- Front cover of an air-cooled scroll pump. It carries the fan and leads its air over the hot fixed scroll and out below.
- Datum: pump axis; x = 0 is the housing's front face, 245 mm across. Below, the face reaches 150 mm under the axis. From 122 mm down it has six inlets that take some of the fan's air to the controller; the cowl must feed them.
- Inside: a flange of 234 mm diameter up to x = 12, and fins up to x = 53.
- Two posts at (−90, 26.4) and (90, −26.4) mm, faces at x = 77, tapped M5. The screws pass through flanged brass sleeves, 7 mm across and 3 mm long under the flange.
- Fan: 150 mm diameter, x = 65 to 115, with its own finger guard. Four ears, 3 mm thick at its rear end, have screw holes at 90 mm radius.
- On the left, a 37 mm exhaust fitting leaves at x = 42, 19 mm below the axis. A valve stem at x = 47 points 36° upwards and takes a 33 mm knob. Fitting and knob are put on from outside after the cowl, and come off before it.
- Four M6 socket screws at 111 mm radius, 38° to each side of the vertical above and below, need key access.
- Flame-retardant; the scroll reaches about 70 °C. Removed yearly. 4,000 a year.

A shell with this many openings is cheapest as one moulding at 4,000 a year. PC-ABS V0 meets the flame demand and stays stiff near 70 °C.

The shape is drawn along the pump's axis. The wall is 3 mm, and the body narrows from 123 to 113 mm radius over 80 mm. Its rim reaches 146 mm below the axis, so that the fan also feeds the controller's inlets. A shroud then reaches x = 116 round the fan. Five ribs bridge its opening and end at x = 127; they stiffen the front, while the fan's guard keeps fingers out.

Air leaves through eleven slots in the underside, 50 to 57 mm long on its slope and 6 to 8 mm wide. That face rises 36 mm over the cowl's length, so the slots open along the mould's main pull and need no slide. Exhaust and knob openings are both drawn to the left and share one slide.

Four bosses carry the fan's ears on tapping screws. Two M5 screws hold the cowl, and 8 mm holes admit a key to the scroll's screws. Rib roots have 1.6 mm radii and the shroud's root 5 mm, against cracks at the corners.

CAD program (FreeCAD, mm):

```python
"""Cowl. The program's z is the pump's x, from the housing's front face; its y points up, and its x to the right as seen from the front.
In the comments, x is the pump's."""

from math import cos, radians, sin, sqrt, tan

import FreeCAD as App
import Part
from FreeCAD import Vector

DRAFT = 1.2
FORGE_DRAFT = 3
BOLT_R = 111
BOLT_ANGLES = (52, 128, 232, 308)
EXHAUST = (42, -107, -19)
BALLAST_X = 47
BALLAST_ANGLE = 144
KNOB_D = 33
FIN_PITCH = 17.6
COWL_L, COWL_WALL, COWL_LEAN, SHROUD_X, SHROUD_R, RIB_X, RIB_T = 80, 3, 10, 116, 83, 127, 3.2
COWL_ROWS = [(0, 123, 2, -146, 14), (COWL_L, 113, 0, -110, 92)]  # x, radius, its height, bottom, corner radius
RIB_STARTS = {3: 12, 2: 10, 1: 10, 0: 61, -1: 56, -2: 56, -3: 42}
RIB_ROOT, SHROUD_ROOT, SHUT_OFF = RIB_T / 2, 5, 4  # two radii; the draft where the mould's halves shut on each other
COWL_SCREWS = [(-90, 1.5 * FIN_PITCH), (90, -1.5 * FIN_PITCH)]
VENTS, VENT, VENT_PITCH, VENT_Z = 11, (8, 28), 10.5, -127
BADGE_X = RIB_X - 3.5
BADGE_W = 60
FAN_X = 65
FAN_EAR_R = 90


def polar(r, angle):
    return Vector(r * cos(radians(angle)), r * sin(radians(angle)), 0)


EXHAUST_PORT = App.Placement(Vector(EXHAUST[1], EXHAUST[2], EXHAUST[0]), App.Rotation(Vector(0, 1, 0), -90))


def post(d, z0, z1, at=(0, 0), draft=FORGE_DRAFT):
    """A drafted round, d across at its free end z1."""
    h = abs(z1 - z0)
    return Part.makeCone(d / 2 + h * tan(radians(draft)), d / 2, h, Vector(at[0], at[1], z0), Vector(0, 0, z1 - z0))


def rounded(points, radii):
    """A closed outline with a radius at each corner."""
    arcs = []
    for i, (p, r) in enumerate(zip(points, radii)):
        u = (points[i - 1] - p).normalize()
        v = (points[(i + 1) % len(points)] - p).normalize()
        half = u.getAngle(v) / 2
        t = r / tan(half)
        middle = p + (u + v).normalize() * (r / sin(half) - r)
        arcs.append((p + u * t, middle, p + v * t))
    edges = []
    for i, arc in enumerate(arcs):
        edges.append(Part.Arc(*arc).toShape())
        edges.append(Part.LineSegment(arc[2], arcs[(i + 1) % len(arcs)][0]).toShape())
    return Part.Wire(edges)


def rectangle(centre, u, v, radius=0):
    """A rectangle from its centre and its two half sides."""
    points = [centre - u - v, centre + u - v, centre + u + v, centre - u + v]
    if radius:
        return rounded(points, [radius] * 4)
    return Part.makePolygon(points + points[:1])


def new_edges(shape, *parts):
    """The edges where the parts meet: those that lie on no edge of the parts themselves."""
    old = Part.makeCompound([e for part in parts for e in part.Edges])
    found = []
    for e in shape.Edges:
        middle = Part.Vertex(e.valueAt((e.FirstParameter + e.LastParameter) / 2))
        if middle.distToShape(old)[0] > 0.001:
            found.append(e)
    return found


def cowl_form(inset=0, edge=14, rows=COWL_ROWS):
    sections = []
    for x, r, lift, bottom, corner in rows:
        z = x - inset if x else 0
        centre = Vector((r - corner + (bottom + corner - lift) * sin(radians(COWL_LEAN))) / cos(radians(COWL_LEAN)), bottom + corner, z)
        a = Vector(0, lift, z) + polar(r - inset, -COWL_LEAN)
        b, c, d = (centre + polar(corner - inset, t) for t in (-COWL_LEAN, -50, -90))
        a2, b2, c2, d2 = (Vector(-q.x, q.y, q.z) for q in (a, b, c, d))
        sections.append(Part.Wire([
            Part.LineSegment(a, b).toShape(),
            Part.Arc(b, c, d).toShape(),
            Part.LineSegment(d, d2).toShape(),
            Part.Arc(d2, c2, b2).toShape(),
            Part.LineSegment(b2, a2).toShape(),
            Part.Arc(a2, Vector(0, lift + r - inset, z), a).toShape(),
        ]))
    form = Part.makeLoft(sections, True, True)
    if edge:
        top = rows[-1][0] - inset
        form = form.makeFillet(edge - inset, [e for e in form.Edges if e.CenterOfMass.z > top - 0.01])
    return form


def cowl_rib(k, start):
    """It grows out of the cowl's side at x = start; the middle five bridge the fan."""
    z, bridge = k * FIN_PITCH, abs(k) < 3
    r, lift = (a + (b - a) * start / COWL_L for a, b in zip(COWL_ROWS[0][1:3], COWL_ROWS[1][1:3]))
    w = sqrt(r ** 2 - (z - lift) ** 2) if k > -2 else (r + (z - lift) * sin(radians(COWL_LEAN))) / cos(radians(COWL_LEAN))
    nose = [(96, 98), (RIB_X - 2, 81), (RIB_X, 20)] if bridge else [(102, 80)]
    side = [(start - 8, w), (79, w - 1.6), *nose]
    points = [Vector(-y, -6, x) for x, y in side] + [Vector(y, -6, x) for x, y in side[::-1]]
    plan = rounded(points, [20 if q.z > start else 4 for q in points])
    root = RIB_T / 2 + RIB_X * tan(radians(0.55))
    outline = [(0, -root), (130, -RIB_T / 2), (130, RIB_T / 2), (0, root), (0, -root)]
    taper = Part.Face(Part.makePolygon([Vector(-130, y, x) for x, y in outline])).extrude(Vector(260, 0, 0))
    plate = Part.Face(plan).extrude(Vector(0, 12, 0)).common(taper).Solids[0]
    plate = plate.makeFillet(1.4, [e for e in plate.Edges if abs(e.CenterOfMass.y) > 1])
    return plate.translated(Vector(0, z, 0))


def cowl_outside():
    hood = cowl_form(edge=0, rows=[(0, 124.5, 2, -146, 14), (72, 112.5, 0.4, -113, 84)])
    upper = Part.makeBox(300, 100, 300, Vector(-150, 0, -150))
    upper.Placement = App.Placement(Vector(0, 97, 0), App.Rotation(Vector(0, 1, 0), Vector(0, 1, -0.02))).multiply(upper.Placement)
    hood = hood.common(upper)
    pad = cowl_form(edge=0, rows=[(0, 122, 2, -146, 14), (66, 117.3, 0.4, -116, 72)])
    pad = pad.common(Part.makeBox(130, 2.6 * FIN_PITCH, COWL_L, Vector(-130, -2.3 * FIN_PITCH, 0)))

    shroud = post(2 * SHROUD_R - 5, COWL_L - 2, SHROUD_X, draft=SHUT_OFF).rotated(Vector(0, 0, 0), Vector(0, 0, 1), -90)
    shroud = shroud.makeFillet(2, [e for e in shroud.Edges if e.CenterOfMass.z > SHROUD_X - 0.01])
    form = cowl_form()
    body = shroud.fuse(form)
    body = body.makeFillet(SHROUD_ROOT, new_edges(body, shroud, form))
    ribs = [cowl_rib(k, start) for k, start in RIB_STARTS.items()]
    ribbed = body.fuse(ribs)
    ribbed = ribbed.makeFillet(RIB_ROOT, new_edges(ribbed, body, *ribs))

    badge = []  # name plate
    for h in (0, 2.5):
        s = h * tan(radians(3))
        badge.append(rectangle(Vector(0, 0, BADGE_X + h), Vector(BADGE_W / 2 - s, 0, 0), Vector(0, FIN_PITCH - s, 0), 1 - s))
    # the pad lies round the exhaust
    return ribbed.fuse([pad, hood, Part.makeLoft(badge, True, True)])


def cowl_inside():
    ears = [polar(FAN_EAR_R, a) for a in range(0, 360, 90)]
    # with four bosses for the fan
    form = cowl_form(COWL_WALL)
    shroud = post(2 * (SHROUD_R - COWL_WALL) - 5, COWL_L - 9, SHROUD_X + 2, draft=SHUT_OFF).rotated(Vector(0, 0, 0), Vector(0, 0, 1), -45)
    room = form.fuse(shroud)
    room = room.makeFillet(SHROUD_ROOT + COWL_WALL, new_edges(room, form, shroud))
    bosses = [post(7.5, COWL_L - 1, FAN_X + 3, at, 1) for at in ears]
    inside = room.cut(bosses)
    inside = inside.makeFillet(COWL_WALL / 2, new_edges(inside, room, *bosses))
    pilots = [post(2.7, FAN_X, COWL_L - 2, at, 0.5) for at in ears]
    pocket = []
    for deep in (BADGE_X - SHROUD_X, 0):  # room behind the name plate
        w = BADGE_W + 0.2 + 2 * deep * tan(radians(SHUT_OFF))
        h = 2 * FIN_PITCH - RIB_T + 2 * deep * tan(radians(DRAFT))
        pocket.append(rectangle(Vector(0, 0, BADGE_X - deep), Vector(w / 2, 0, 0), Vector(0, h / 2, 0)))
    return inside.fuse([*pilots, Part.makeLoft(pocket, True, True)])


def cowl_ports():
    """A round opening for the exhaust, and a keyhole for the knob; both are drawn to the same side."""
    lean = abs(cos(radians(BALLAST_ANGLE)))
    y = polar(117, BALLAST_ANGLE).y
    rounds = []
    for x, grow in ((-70, 1), (-160, 1.12)):
        centre = Vector(x, y, BALLAST_X)
        r = (KNOB_D + 1) / 2 * grow
        rounds.append(Part.Wire([Part.Ellipse(centre + Vector(0, 0, r), centre + Vector(0, r * lean, 0), centre).toShape()]))
    slots = []
    for h in (0, 90):
        s = h * tan(radians(1))
        slots.append(rectangle(Vector(-70 - h, y + 8, BALLAST_X), Vector(0, 0, 11 / 2 + s), Vector(0, 18 / 2 + s, 0), 2 + s))
    exhaust = post(42, 60, -12, draft=1).transformed(EXHAUST_PORT.toMatrix())
    return [exhaust, Part.makeLoft(rounds, True, True), Part.makeLoft(slots, True, True)]


def cowl_holes():
    """Key holes over the scroll's screws, the cowl's own two, and the outlets of the cooling air."""
    sections = []  # in the underside
    for deep in (0, COWL_L - 5):
        side, end = (deep * tan(radians(draft)) for draft in (1, SHUT_OFF))
        sections.append(rectangle(Vector(0, VENT_Z, COWL_L - deep), Vector(VENT[0] / 2 - side, 0, 0), Vector(0, VENT[1] / 2 - end, 0), 3 - side))
    vent = Part.makeLoft(sections, True, True)
    vents = [vent.translated(Vector((i - (VENTS - 1) / 2) * VENT_PITCH, 0, 0)) for i in range(VENTS)]
    keys = [post(8, RIB_X, 55, polar(BOLT_R, a), 1) for a in BOLT_ANGLES]
    return [*keys, *(post(7, COWL_L + 2, COWL_L - 6, at, 1) for at in COWL_SCREWS), *vents]


def cowl_notches():
    # a notch in each side of the rim
    outline = [(-10, -1), (10, -1), (5, 5), (-5, 5), (-10, -1)]
    return Part.Face(Part.makePolygon([Vector(-150, y, z) for y, z in outline])).extrude(Vector(300, 0, 0))


cowl = cowl_outside().cut(cowl_inside())
cowl = cowl.cut([*cowl_ports(), *cowl_holes(), cowl_notches()])

result = cowl.removeSplitter()
Part.show(result)
```
